In a small parallelogram lift, the upper of two parallel members joins a fixed pivot to a moving one exactly 32 mm away, swings through 75 degrees and is pulled with up to 5 N. Both pivots are brass journals of 4.94 mm diameter and 2.05 mm length, each between a 7.6 mm collar and a screw's 6.9 mm flange; the lower member, 8 mm wide, comes as near as 13.4 mm between centre lines, and pupils may screw light parts with 8 mm hole pitch to this one with M3 screws. It is used indoors, and 1,000 are needed each year.

The journals settle the thickness: a 1.9 mm sheet leaves 0.15 mm of end play, so the link turns freely and rocks by only about 1 degree between collar and flange. I laser-cut it from 5052 aluminium as a flat strip with round ends.

The two pivot holes are reamed to 5.0 mm, because a laser-cut hole is too rough and uneven for 0.06 mm of play. They have a 0.3 mm chamfer on the face that goes onto the journals first.

The strip is 8 mm wide, which leaves 1.5 mm round each pivot hole and 5.4 mm to the lower member at its nearest. Stress doesn't matter here: 5 N over the 5.7 mm² beside a pivot is 0.9 MPa. That leaves room for three 4 mm holes at 8 mm pitch for the pupils' parts.

The model, in FreeCAD:

```python
"""Lift link."""

import FreeCAD as App
import Part
from FreeCAD import Vector
import math

SHEET = 1.9  # thickness
GRID = 8
STRIP_HOLE = 4
EYE_R = 4  # radius of the round ends
PIVOT_HOLE = 5
LEAD_IN = 0.3
LIFT_ARM = 32


def rims(part, d):
    """The edges of a part's holes of that diameter."""
    return [
        e for e in part.Edges
        if isinstance(e.Curve, Part.Circle)
        and len(e.Vertexes) == 1
        and math.isclose(2 * e.Curve.Radius, d)
    ]


def bar(length, width):
    """A strip with round ends about the origin and a point on the X axis."""
    r = width / 2
    return Part.Face(Part.Wire([
        Part.LineSegment(Vector(0, -r, 0), Vector(length, -r, 0)).toShape(),
        Part.Arc(Vector(length, -r, 0), Vector(length + r, 0, 0), Vector(length, r, 0)).toShape(),
        Part.LineSegment(Vector(length, r, 0), Vector(0, r, 0)).toShape(),
        Part.Arc(Vector(0, r, 0), Vector(-r, 0, 0), Vector(0, -r, 0)).toShape(),
    ]))


link = bar(LIFT_ARM, 2 * EYE_R).extrude(Vector(0, 0, SHEET))
for i in (-1, 0, 1):
    link = link.cut(Part.makeCylinder(STRIP_HOLE / 2, SHEET, Vector(LIFT_ARM / 2 + i * GRID, 0, 0)))
for x in (0, LIFT_ARM):
    link = link.cut(Part.makeCylinder(PIVOT_HOLE / 2, SHEET, Vector(x, 0, 0)))
link = link.makeChamfer(LEAD_IN, [e for e in rims(link, PIVOT_HOLE) if e.Curve.Center.z < SHEET / 2])

result = link
Part.show(result)
```
